Design the soft gripping face for the lower segment of a robot finger. Measure from the finger's pivot, up along the finger and inward toward the other finger.

The segment is white polypropylene, 20 mm wide. Its inner face lies 1.5 mm inward at 8 mm up, 0.8 mm at 22 mm up, and 2.2 mm at 48.5 mm up, where it ends. The next segment starts at 51.5 mm and folds inward by about 50° on a thin hinge between the two, which must stay free. That segment's own pad starts at 52.5 mm up, where its face lies 6.5 mm inward. Below 7 mm up, the face must stay clear for the pivot's surroundings.

The pad presses on household and laboratory objects, often round ones, with about 50 N at its middle. It must not slip or peel off. There are two fingers to a gripper: 1,200 pads a year.

A thermoplastic elastomer gives the grip, and it can be injected straight onto the polypropylene, where the melt bonds over the whole face. That avoids glue. The pad's edges lie open and hold by this bond alone, so the elastomer must be a grade made to bond to polypropylene.

The pad covers the segment's full 20 mm width, from 7.5 to 47.5 mm above the pivot. It stops 1 mm short of the segment's end, so the hinge stays free. The corners of the two pads lie 5 mm inward of the hinge and 2.5 mm below and above its middle, so they meet only at 2 × atan(2.5 / 5) = 53° of fold. It is about 4 mm thick, enough to give round an uneven object.

The gripping face is hollowed by about 1.5 mm over its length, so a round object settles in the middle. Fifteen ribs run across it, 0.6 mm high at a pitch of 2.4 mm. They lie square to the finger's length, against objects that slide out toward the tip. The face and both ends have 0.75° of draft from the middle plane.

The model, in build123d:

```python
"""Root pad. The finger's pivot lies at x = 30.5, z = 70; z runs up along the finger, and inward is -x."""

import math
from functools import cache
from build123d import *

DRAFT = 0.75
SLOPE = math.tan(math.radians(DRAFT))
PIVOT, OUTER_PIN = (30.5, 70), (50.5, 68)
PIVOT_D = 5
OUTER_PIN_D = 4
EYE_R = 4.3
FINGER_W, STRAP_W, EAR_GAP, EYE_GAP, EAR_R = 20, 16, 13.6, 7.8, 6.2
LEVER_WEB = 4.4
PROXIMAL = ((29, 72), (29, 78), (29.7, 92), (28.3, 118.5), (34.5, 118.5), (38.3, 113), (45.5, 74), (44.5, 69.5), (35, 69.5))
STRAP = ((47.2, 69), (46.7, 74), (39.5, 113.5), (36.2, 118.5), (38.2, 118.5), (42, 115), (54.6, 69))
DISTAL = ((26.8, 121.5), (29.4, 143), (31.3, 149), (32.8, 150.3), (34.2, 149), (39, 124), (38, 121.5))
HINGES = (29, 0.4, 1.5, 1), (37.1, 0.5, 0.8, 1.3)  # two living hinges: x, thickness, land and thickness at the roots; the strap pushes on the outer one, which is short and stout
HINGE_Z, HINGE_L, HINGE_DRAFT = 120, 3.6, 0.5  # their length over the roots
TANG, TANG_W = ((30.6, 143), (29.2, 150), (29.3, 159), (30.9, 159), (32.2, 150), (33.5, 143)), 15  # it stiffens the tip's pad from inside
FINGER_CORE = ((31.6, 43.3, 69), (32.1, 34.6, 115))  # x from and to, and z, at both ends of the hollow
CURL_SLOT = (41, 46.4, 76)  # x from and to, and its roof: the lever can turn 20 degrees further than a root that the work has stopped
KEYS_Y, KEY_W, KEY_Z, KEY_X = (-5.4, 0, 5.4), 3.2, (124, 141), (36.4, 33.2)  # slots that key the tip's pad
PROXIMAL_PAD = ((25, 77.5), (26, 92), (24, 117.5))  # the gripping face: x and z of its two ends and of a point between
RIB_PITCH, RIB_H = 2.4, 0.6


def face_of(points, plane=Plane.XY):
    return Face(Wire.make_polygon([plane.from_local_coords(p) for p in points]))


def prism(points, plane, width):
    """A polygon, extruded evenly to both sides of its plane."""
    return Solid.extrude(face_of(points, plane.offset(-width / 2)), plane.z_dir * width)


def rod(d, start, end, end_d=None):
    run = Vector(end) - Vector(start)
    plane = Plane(start, z_dir=run)
    return Solid.make_cone(d / 2, end_d / 2, run.length, plane) if end_d else Solid.make_cylinder(d / 2, run.length, plane)


def inset(points, by):
    """A polygon with every side moved inward."""
    corners, turn = [Vector(p) for p in points], math.copysign(1, face_of(points).normal_at().Z)
    normals = [Vector(0, 0, turn).cross(b - a).normalized() for a, b in zip(corners, corners[1:] + corners[:1])]
    return [tuple(p + (normals[k - 1] + normals[k]) * by / (1 + normals[k - 1].dot(normals[k])))[:2] for k, p in enumerate(corners)]


def across(points, width, radius=0, corners=(), draft=DRAFT):
    """An outline in x and z, with some corners rounded, raised with draft to both sides of its parting plane."""
    sections = []
    for y in (-width / 2, 0, width / 2):
        lean = abs(y) * math.tan(math.radians(draft))
        outline = inset(points, lean)
        face = face_of(outline)
        face = face.fillet_2d(radius - lean, [face.vertices().sort_by_distance(outline[k])[0] for k in corners]) if corners else face
        sections.append(Plane.XZ.offset(y) * face.outer_wire())
    return Solid.make_loft(sections, ruled=True)


def boss(centre, radius, width):
    return [rod(2 * radius, (centre[0], 0, centre[1]), (centre[0], side * width / 2, centre[1]), 2 * radius - width * SLOPE) for side in (1, -1)]


def cross_hole(centre, d):
    return rod(d, (centre[0], -FINGER_W, centre[1]), (centre[0], FINGER_W, centre[1]))


def mirrored(side):
    return [*side, *((-x, z) for x, z in side[::-1])]


def gap(x, half, low, high):
    """The room that a slide leaves: reaching half to each side at low, and opening toward high."""
    wide = half + abs(high - low) * SLOPE
    return prism([(-half, low), (half, low), (wide, high), (-wide, high)], Plane.YZ.offset(sum(x) / 2), x[1] - x[0])


def finger_hollows():
    """What the slide at the root takes out: the hollow, the room for the lever's hub, the gap between the strap's eyes and the slot in which the lever turns on."""
    (x0, x1, low), (x2, x3, high) = FINGER_CORE
    hub, eye = EAR_R + 0.3, EYE_R + 0.4
    arch = lambda centre, r: cross_hole(centre, 2 * r) + prism([(centre[0] - r, centre[1]), (centre[0] + r, centre[1]), (centre[0] + r + 0.2, 60), (centre[0] - r - 0.2, 60)], Plane.XZ, 2 * FINGER_W)
    between = gap((20, 46), EAR_GAP / 2 - 0.5, high, 60)
    return [prism([(x0 - 0.1, 60), (x1 + 0.2, 60), (x1, low), (x3, high), (x2, high)], Plane.XZ, FINGER_W) & between, arch(PIVOT, hub) & between,
            arch(OUTER_PIN, eye) & gap((40, 60), EYE_GAP / 2, OUTER_PIN[1] + eye, 60), gap(CURL_SLOT[:2], LEVER_WEB / 2 + 0.4, CURL_SLOT[2], 60)]


def pad_keys():
    (low, high), (deep, shallow) = KEY_Z, KEY_X
    side = [(20, low - 0.2), (deep, low), (shallow, high), (20, high + 0.2)]
    return [prism(side, Plane.XZ.offset(y), KEY_W + 1) & prism([(20, y0 - 0.2), (deep, y0), (deep, y1), (20, y1 + 0.2)], Plane.XY.offset(130), 60)
            for y in KEYS_Y for y0, y1 in [(-y - KEY_W / 2, -y + KEY_W / 2)]]


def living_hinge(x, thick, land, root):
    side = [(root / 2, -HINGE_L / 2), (thick / 2, -land / 2), (thick / 2, land / 2), (root / 2, HINGE_L / 2)]
    return across([(x + u, HINGE_Z + v) for u, v in mirrored(side)], STRAP_W, draft=HINGE_DRAFT)


@cache
def finger_blank():
    """Two segments and the outer strap in one moulding, joined at the waist by two living hinges, which are flexed while warm."""
    with BuildPart() as finger:
        add([across(PROXIMAL, FINGER_W, 3, (4, 5, 6)), across(DISTAL, FINGER_W, 1.4, (2, 3, 4, 5))])
        add([across(STRAP, STRAP_W, 3, (5,)), across(TANG, TANG_W), *(living_hinge(*sizes) for sizes in HINGES)])
        add([*boss(PIVOT, EAR_R, FINGER_W), *boss(OUTER_PIN, EYE_R, STRAP_W)])
    return finger.part


def finger_moulding():
    with BuildPart() as finger:
        add(finger_blank())
        for hollow in [*finger_hollows(), *pad_keys()]:
            add(hollow, mode=Mode.SUBTRACT)
    return finger.part


def finger_holes():
    return (PIVOT, PIVOT_D + 0.2), (OUTER_PIN, OUTER_PIN_D + 0.1)


@cache
def make_finger():
    with BuildPart() as finger:
        add(finger_moulding())
        add([cross_hole(centre, d) for centre, d in finger_holes()], mode=Mode.SUBTRACT)
    return finger.part


def ribbed(face):
    """A gripping face with its cross ribs."""
    arc = Edge.make_three_point_arc(*face)
    count, points = int(arc.length / RIB_PITCH) - 1, []
    for k in range(count):
        for along, out in ((-0.3, 0), (-0.15, RIB_H), (0.15, RIB_H), (0.3, 0)):
            spot = arc @ (0.5 + (k + along - (count - 1) / 2) * RIB_PITCH / arc.length)
            points.append((spot.X + RIB_H / 2 - out, spot.Y))
    return [face[0], *points, face[-1]]


with BuildPart() as pad:
    add(across([*ribbed(PROXIMAL_PAD), (31, PROXIMAL_PAD[-1][1]), (31, PROXIMAL_PAD[0][1])], FINGER_W))
    add(make_finger(), mode=Mode.SUBTRACT)

result = pad.part
```
